Top off a 20 mm square aluminium pole with a seat for a camera arm that is turned by hand and stays where it is put. Datum: the pole's top.

The pole's core has an M5 thread, 17 mm deep. The arm's underside is a flat disc, 26 mm across, with two opposite grooves: radii 5.2 to 11.3 mm, 150° long, 5.5 deep. An M5 x 60 screw with spring washers, set in thread locker so that the turning arm can't unscrew it, holds arm and cap down with 650 N; its head bears 12 mm above the arm's underside. The arm must turn 45° each way and then stop.

Someone may push the camera with 100 N, 78 mm from the axis. A reflective marker, 14 x 21 mm, sticks to the flat forward side, from 10 below the datum to 11 above. Sea air and sun. 120 a year.

The cap has to key to the pole, give friction to the arm and stop it at 45°.

- **Socket:** 20.4 mm square and 12 deep, with 2.8 mm walls. It stops the cap from turning on the pole.
- **Top:** 26 mm square, to match the arm's disc. The face round, between and inside the grooves works at a mean radius of about 9.4 mm, and the springs under the screw's head at about 3; with friction of 0.15, 650 N holds 1.2 N m.
- **Stops:** two lugs, 60° long and 5 mm high, between radii of 5.5 and 11. In 150° grooves they leave 45° each way. A 100 N push gives 7.8 N m. Less friction, each lug takes about 400 N: 15 MPa on its end.
- **Height:** 37 mm above the pole, which leaves 11 mm of the screw in the core.

The flat sides take the marker. PA12 is sintered in one piece, lugs and socket included, with no tooling.

The part in CadQuery (millimetres):

```python
"""Pole cap. The pole's top lies on Z = 0."""

import math

import cadquery as cq

CLEAR = {3: 3.4, 4: 4.5, 5: 5.5, 6: 6.6, 8: 9}  # ISO 273 clearance holes
RAIL = 20
CAP_H = 37
CAP_W = 26
LUG_RADII = (5.5, 11)
LUG_H = 5
LUG_ANGLE = 60


def lugs(angle):
    """Two opposite sectors of a ring."""
    inner, outer = LUG_RADII
    c, s = math.cos(math.radians(angle / 2)), math.sin(math.radians(angle / 2))
    lug = (
        cq.Workplane("XY")
        .moveTo(inner * c, -inner * s)
        .lineTo(outer * c, -outer * s)
        .threePointArc((outer, 0), (outer * c, outer * s))
        .lineTo(inner * c, inner * s)
        .threePointArc((inner, 0), (inner * c, -inner * s))
        .close()
        .extrude(LUG_H)
    )
    return lug.union(lug.rotate((0, 0, 0), (0, 0, 1), 180))


socket = (
    cq.Workplane("XY", origin=(0, 0, -12))
    .box(RAIL + 0.4, RAIL + 0.4, 12, centered=(True, True, False))
    .edges("|Z")
    .fillet(1)
)

cap = (
    cq.Workplane("XY", origin=(0, 0, -12))
    .box(CAP_W, CAP_W, CAP_H + 12, centered=(True, True, False))
    .edges("|Z")
    .fillet(3)
    .cut(socket)
    .faces(">Z")
    .workplane(origin=(0, 0, CAP_H))
    .hole(CLEAR[5])
    .union(lugs(LUG_ANGLE).translate((0, 0, CAP_H)))
)

result = cap
```
